Carry a 6 kg touchscreen on a lobby robot's two posts, 500 times a year. The datum is the centre of the screen's back, which leans 9.5° from the posts; measure along it and square to it. The screen has four M4 threads on a 100 mm square. The posts' outer faces are 240 mm apart, with an M5 thread in each 133 mm below the datum and 117 behind, and another 84 above and 80 behind. The front shell also hangs here, on four M4 blocks whose ends lie in the plane of the screen's back: 187 mm to either side, 230 below and 150 above. Visitors push screen or shell with 30 N, at worst 304 mm from the datum. Plugs need the space from 220 mm upward.

Screen and shell must line up with each other, so one flat face should carry both. I bend a channel from 2 mm 5052 aluminium sheet. Its face takes the screen's four screws and, on four wings, the shell's blocks. Its cheeks reach back outside the posts, and their holes build in the 9.5° lean.

A push at the screen's end makes 30 × 0.304 = 9.1 N m, or 46 N at each of the screen's screws. The cheeks end 8 to 10 mm short of the wings, and beside the windows only a strip 32 mm wide joins each wing to its cheek. A lower wing's screw lies 40 mm below the cheek's end and 86 mm outside the strip's middle. There 30 N bends the strip with 30 × 40 = 1200 N mm, or 1200 / 21.3 = 56 MPa, and twists it with 30 × 86 = 2580 N mm, or 3 × 2580 / (32 × 2²) = 60 MPa of shear. Together that is √(56² + 3 × 60²) = 118 MPa, even without help from the strip on the other side, and below the 160 MPa at which 5052-H32 yields.

The upper wings end 180 mm above the datum, below the plugs. The cheeks taper toward the post screws. Two windows in the face and three 56 mm holes in each cheek take out metal between the screws.

CAD program (build123d, mm):

```python
"""Screen cradle: x across, y (or s) up the screen, z (or n) out of it. The centre of the screen's back lies at z = 62.

The y and z of the posts and their screws, which on_torso converts, are the robot's: y to its rear, z up from the floor.
"""

import math
from build123d import *

def sin(degrees):
    return math.sin(math.radians(degrees))


def cos(degrees):
    return math.cos(math.radians(degrees))


def grid(across, along, x=0, y=0):
    """The corners of a rectangle about x, y."""
    return [(x + i * across / 2, y + j * along / 2) for i in SIDES for j in (-1, 1)]


def mirrored(*points):
    """Each point on the left and on the right."""
    return [(side * x, y) for side in SIDES for x, y in points]


SIDES = (1, -1)
CLEAR = {2.5: 2.9, 3: 3.4, 4: 4.5, 5: 5.5, 6: 6.6, 8: 9}  # clearance holes, ISO 273 medium
WALL = 3  # formed shells
LEAN = 9.5
TORSO = Plane((0, -81, 885), (1, 0, 0), (0, -cos(LEAN), sin(LEAN)))
FACE_N = 98
SCREEN_T = 33
VESA = 100  # VESA 100, four M4
CRADLE_N, CRADLE_T, CRADLE_CHEEK, CRADLE_SCREWS_Z = FACE_N - WALL - SCREEN_T, 2, (-190, 112), (745, 965)
BOND_X = 187
BOND_S = (-230, 150)
WING_W = 60
POST_X = 110
POST_Y = -34
POST_W = 20
POST_D = 40
POST_FLANGE = 10
POST_PITCH = POST_D - POST_FLANGE


def drill(plane, points, diameter, depth=12):
    """Holes square to a plane, as deep to both sides of it."""
    with Locations(plane), Locations(*points):
        Cylinder(diameter / 2, 2 * depth, mode=Mode.SUBTRACT)


def on_torso(y, z):
    """s and n of a point."""
    point = TORSO.to_local_coords(Vector(0, y, z))
    return point.Y, point.Z


def bent(thickness, *corners):
    """The section of a bent sheet about its middle line; the inside radius is one thickness."""
    with BuildSketch() as section:
        with BuildLine():
            FilletPolyline(*corners, radius=1.5 * thickness)
        trace(line_width=thickness)
    return section.sketch.clean()


def holes(points, diameter):
    """Holes in the sketch at hand."""
    with Locations(*points):
        Circle(diameter / 2, mode=Mode.SUBTRACT)


POST_ROWS = (POST_Y - POST_PITCH / 2, POST_Y + POST_PITCH / 2)
CRADLE_TAPS = [(POST_ROWS[0], z) for z in CRADLE_SCREWS_Z]

x, n, (low, high) = POST_X + (POST_W + CRADLE_T) / 2, CRADLE_N - CRADLE_T / 2, CRADLE_CHEEK
with BuildPart() as cradle:
    extrude(Plane.XZ.offset(-high) * bent(CRADLE_T, (-x, -100), (-x, n), (x, n), (x, -100)), high - low)
    with BuildSketch(Plane.YZ) as cheek:
        Polygon((low, CRADLE_N), (low, n - 16), on_torso(POST_Y - 1, CRADLE_SCREWS_Z[0] - 20), on_torso(POST_Y - 1, CRADLE_SCREWS_Z[1] + 16), (high, n - 16), (high, CRADLE_N), align=None)
        fillet(cheek.vertices().sort_by(Axis.Y)[:2], 6)
        holes([(-110, 0), (-30, 6), (48, 12)], 56)
        holes([on_torso(y, z) for y, z in CRADLE_TAPS], CLEAR[5])
    extrude(amount=x + 5, both=True, mode=Mode.INTERSECT)
    with BuildSketch(Plane.XY.offset(CRADLE_N)):
        with Locations((0, sum(BOND_S) / 2)):
            Rectangle(2 * x - 8, BOND_S[1] - BOND_S[0])
        with Locations(*((0, s) for s in BOND_S)):
            RectangleRounded(2 * BOND_X + 16, WING_W, 6)
    extrude(amount=-CRADLE_T)
    with BuildSketch(Plane.XY.offset(CRADLE_N)):
        with Locations((0, -145)):
            RectangleRounded(170, 130, 15)
        with Locations((0, 100)):
            RectangleRounded(170, 50, 15)
    extrude(amount=-CRADLE_T, mode=Mode.SUBTRACT)
    drill(Plane.XY.offset(CRADLE_N), grid(VESA, VESA) + mirrored(*((BOND_X, s) for s in BOND_S)), CLEAR[4], 4)

result = cradle.part
```
